A game board stands on a machine table as a closed box, and two of these parts, one inside each side, carry it.

Datum: on the table, midway along the part and under the line of the board's threads. The board's underside is 56 mm up, with M4 threads at ±72 mm along that line. No screw may show on its playing face. The table's M5 screws come from below, at ±50 mm on the same line. The box's sheet wall is in two halves that meet at mid-length. Its inner face is 7.5 mm outward of the line, and M3 screws come through it 28 mm up, at ±20 and ±90 mm. The box is 219 mm long inside.

A gripper may press on the board with 67 N by mistake. The board must stay level. 50 a year.

Three neighbours meet here: table, board and wall. A plain upright bar can hold all of them. I saw it from 15 mm thick aluminium flat bar, 210 mm long, which leaves 4.5 mm to the wall at each end for its bent corners.

Only the height matters for a level board, so both edges are faced, to 56 mm. The 67 N is nothing to a section of 15 x 210 mm.

The board is screwed from underneath. The M4 holes are counterbored 46 mm deep from the foot, so just 10 mm is left under the head and a 16 mm screw reaches 6 mm into the board. Between them, two M5 threads take the table's screws. The outer face has four M3 threads, two for each half of the wall, so the bar also joins the halves across their seam.

CAD program (OpenSCAD, mm):

```openscad
// Platform bar.
// Stands on the table inside each side, carries the top and joins the wall's halves, which bear on its -y face.

$fn = 96;

PITCH = [[3, 0.5], [5, 0.8]];
CLEAR_D = 4.5;
CBORE_D = 8.5;
TABLE_TOP = 66;
TOP_T = 10;
PLATFORM_SCREWS = [20, 90];
PLATFORM_BAR_L = 210;
PLATFORM_BAR_T = 15;
PLATFORM_MOUNTS = 100;
PLATFORM_BAR_H = TABLE_TOP - TOP_T;
TOP_SCREWS = 144;
TOP_GRIP = 10;
SIDES = [-1, 1];
eps = 0.01;

// Holes open at z = 0 and go up.
module drill(d, depth) {
    translate([0, 0, -eps])
        cylinder(d = d, h = depth + eps);
}

// A blind thread; its core hole goes on for two pitches.
module tap(m, depth) {
    pitch = lookup(m, PITCH);
    drill(m, depth);
    drill(m - pitch, depth + 2 * pitch);
}

module counterbore(depth, head) {
    drill(CLEAR_D, depth + eps);
    drill(CBORE_D, head);
}

module platform_bar() {
    difference() {
        translate([-PLATFORM_BAR_L / 2, -PLATFORM_BAR_T / 2, 0])
            cube([PLATFORM_BAR_L, PLATFORM_BAR_T, PLATFORM_BAR_H]);

        for (side = SIDES) {
            translate([side * TOP_SCREWS / 2, 0, 0])
                counterbore(PLATFORM_BAR_H, PLATFORM_BAR_H - TOP_GRIP);

            translate([side * PLATFORM_MOUNTS / 2, 0, 0])
                tap(5, 10);

            for (x = PLATFORM_SCREWS)
                translate([side * x, -PLATFORM_BAR_T / 2, PLATFORM_BAR_H / 2])
                    rotate([-90, 0, 0])
                        tap(3, 8);
        }
    }
}

platform_bar();
```
